On each side of a drone's hull a middle rung supports the two half rails that run fore and aft to the rotor pods; 200 are needed a year. Measured from the hull's centre line and the frame's flat top, the hull's side is at x = 63 and carries a hollow tongue 19 × 18.5 mm, 14 mm long, centred at y = 0, z = −15.25, while the neighbouring frame strips along the hull, 11 mm wide and 28 mm deep, end at y = ±49. The rails start at y = ±11, 18 mm wide (x 223 to 241) and 28 mm deep, with sockets 13.4 × 22.4 mm and 17 mm deep centred at x = 232.5, z = −14, and at full thrust each may push up with 20 N.

Two rails at 20 N, 133 mm beyond the end of the root's flare, bend the beam with 5.3 N·m. A box of 22 × 28 mm with 1.2 mm walls has a section modulus of about 920 mm³, so the stress is 6 MPa, low for PA12. That allows a thin hollow part, and sintering makes it without a core or mould.

The root widens in an elliptical sweep, 25 mm out and 38 mm along, into the strip beside the hull. A block there takes the hull's tongue with 0.2 mm all round for epoxy.

At the outer end a hollow plug, 13 × 22 mm and 16 mm long, enters each rail. Its 0.8 mm chamfer helps it into the socket. The plugs open into the beam and the strip is open at its ends, so the powder can be emptied. The beam is built flat.

The part in CadQuery (millimetres):

```python
"""Centre beam. Middle rung of one side, with a plug for each half rail."""

import cadquery as cq

SKIN, WALL = 1.2, 1.6
BOND = 0.2  # epoxy line
LEAD_IN = 0.8
BEAM_W, BEAM_H, TIP_H, TIP_RISE = 22, 28, 17, 3
BEAM_STATIONS = [(99, 201, 227, 0, BEAM_H), (245, 212, 245, TIP_RISE, TIP_H)]  # x, inner y, outer y, top, depth
RAIL_STATIONS = [(BEAM_W / 2, 223, 241, 0, BEAM_H), (220, 235, 269, TIP_RISE, TIP_H)]  # y, inner x, outer x, top, depth
STRIP_W = 11
GUSSET_X, GUSSET_Y = 25, 38
TONGUE_W = 19
TONGUE_Z = (-24.5, -6)
TONGUE_L = 14
RAIL_PLUG_X, RAIL_PLUG_TOP, RAIL_PLUG_W, RAIL_PLUG_H, RAIL_PLUG_L = 232.5, -3, 13, 22, 16
HULL_X = 63
SIDES = (-1, 1)

half, root_x, end_x = BEAM_W / 2, BEAM_STATIONS[0][0], RAIL_STATIONS[0][2]


def span(x0, x1, y0, y1, z0, z1):
    """The block from x0 to x1, from y0 to y1 and from z0 to z1."""
    return cq.Workplane("XY").box(x1 - x0, y1 - y0, z1 - z0, centered=False).translate((x0, y0, z0))


def root(inset=0.0):
    """The strip along the hull, and the gussets that sweep from it into both faces of the beam."""
    x_strip, x_gusset = HULL_X + STRIP_W - inset, HULL_X + STRIP_W + GUSSET_X
    x_hull, y_end = HULL_X - bool(inset), half + GUSSET_Y + bool(inset)
    centre_y = half - inset + GUSSET_Y
    sweeps = (
        cq.Workplane("XY")
        .pushPoints([(x_gusset, side * centre_y) for side in SIDES])
        .ellipse(GUSSET_X + inset, GUSSET_Y + inset)
        .extrude(-BEAM_H)
    )
    body = span(x_hull, x_gusset, -y_end, y_end, inset - BEAM_H, -inset).cut(sweeps)
    if y_end > centre_y:
        beyond = span(x_strip, x_gusset, centre_y, y_end, -BEAM_H, 0)
        body = body.cut(beyond).cut(beyond.mirror("XZ"))
    return body


def rail_plug(y0, y1, inset=0.0):
    return span(
        RAIL_PLUG_X - RAIL_PLUG_W / 2 + inset, RAIL_PLUG_X + RAIL_PLUG_W / 2 - inset,
        y0, y1,
        RAIL_PLUG_TOP - RAIL_PLUG_H + inset, RAIL_PLUG_TOP - inset,
    )


# hollow beam and root
beam = root().union(span(root_x, end_x, -half, half, -BEAM_H, 0))
beam = beam.cut(root(SKIN))
beam = beam.cut(span(root_x, end_x - SKIN, -half + SKIN, half - SKIN, -BEAM_H + SKIN, -SKIN))

# socket for the tongue
beam = beam.union(span(HULL_X, HULL_X + TONGUE_L, -half, half, -BEAM_H, 0))
beam = beam.cut(
    span(
        HULL_X, HULL_X + TONGUE_L,
        -TONGUE_W / 2 - BOND, TONGUE_W / 2 + BOND,
        TONGUE_Z[0] - BOND, TONGUE_Z[1] + BOND,
    )
)

# rail plugs, bored through
plug_end = half + RAIL_PLUG_L
plug = rail_plug(half, plug_end).faces(">Y").edges().chamfer(LEAD_IN)
beam = beam.union(plug).union(plug.mirror("XZ"))
beam = beam.cut(rail_plug(-plug_end, plug_end, WALL))

result = beam
```
